The 20 L tank of a spraying drone is blow-moulded polyethylene with a 2.8 mm wall, and it needs a filling mouth over a 96 mm hole in its top. A hand-turned cap, 24 mm deep inside with an M100 x 3 thread and a 2 mm flat gasket in its roof, closes the mouth, and a strainer basket 89 mm across hangs in it by a rim 92.6 mm wide and 1.5 mm thick, which must not keep the gasket from sealing. The joint with the tank has to hold pesticide and fertiliser while the liquid sloshes, the clear opening should be at least 75 mm, and 3,000 a year are required.

A thread this accurate can't be relied on from blow moulding, so the mouth is a separate piece. It is HDPE like the tank, so the two can be spin-welded into one leak-tight wall. I mould it with stock on the outside and cut the thread afterwards.

A short spigot of 95.5 mm centres it in the hole, and a flange 114 mm across and 3 mm thick lies on the tank for the weld. A spigot of the full 96 mm would have no play in the hole and could bind there as the neck spins; this one has 0.25 mm all round.

The bore is 90 mm, which passes the basket. A ledge in the rim, 93.2 mm wide and 1.8 deep, sinks the strainer's rim 0.3 mm below the neck's own, so the gasket presses on the neck.

The neck rises 26 mm above its flange, enough for the cap to close on the gasket before it touches the flange. Below the thread an undercut two pitches long lets the cutter run out and still leaves 2.9 mm of wall.

The part in CadQuery (millimetres):

```python
"""Filler neck."""

import cadquery as cq

FILLER_D = 100
FILLER_PITCH = 3
FILLER_H = 26
NECK_FLANGE = 3
NECK_WALL = 5
STRAINER_LEDGE = (1.6, 1.8)
SPIGOT_PLAY = 0.25  # all round in the tank's hole, so that the neck spins freely for the weld

d = FILLER_D
pitch = FILLER_PITCH
height = FILLER_H

inside, top = d / 2 - NECK_WALL, NECK_FLANGE + height

part = (
    cq.Workplane("XZ")
    .polyline([
        (inside - 0.2, -2.5),
        (d / 2 - 2 - SPIGOT_PLAY, -2.5),
        (d / 2 - 2 - SPIGOT_PLAY, 0),
        (d / 2 + 7, 0),
        (d / 2 + 7, NECK_FLANGE),
        (d / 2 - 0.7 * pitch, NECK_FLANGE),
        (d / 2 - 0.7 * pitch, NECK_FLANGE + 2 * pitch),
        (d / 2, NECK_FLANGE + 2 * pitch),
        (d / 2, top - 1),
        (d / 2 - 1, top),
        (inside + 0.2, top),
    ])
    .close()
    .revolve(360, (0, 0, 0), (0, 1, 0))
)

strainer_seat = (
    cq.Workplane("XY", origin=(0, 0, top))
    .circle(inside + STRAINER_LEDGE[0])
    .extrude(-STRAINER_LEDGE[1])
)

result = part.cut(strainer_seat)
```
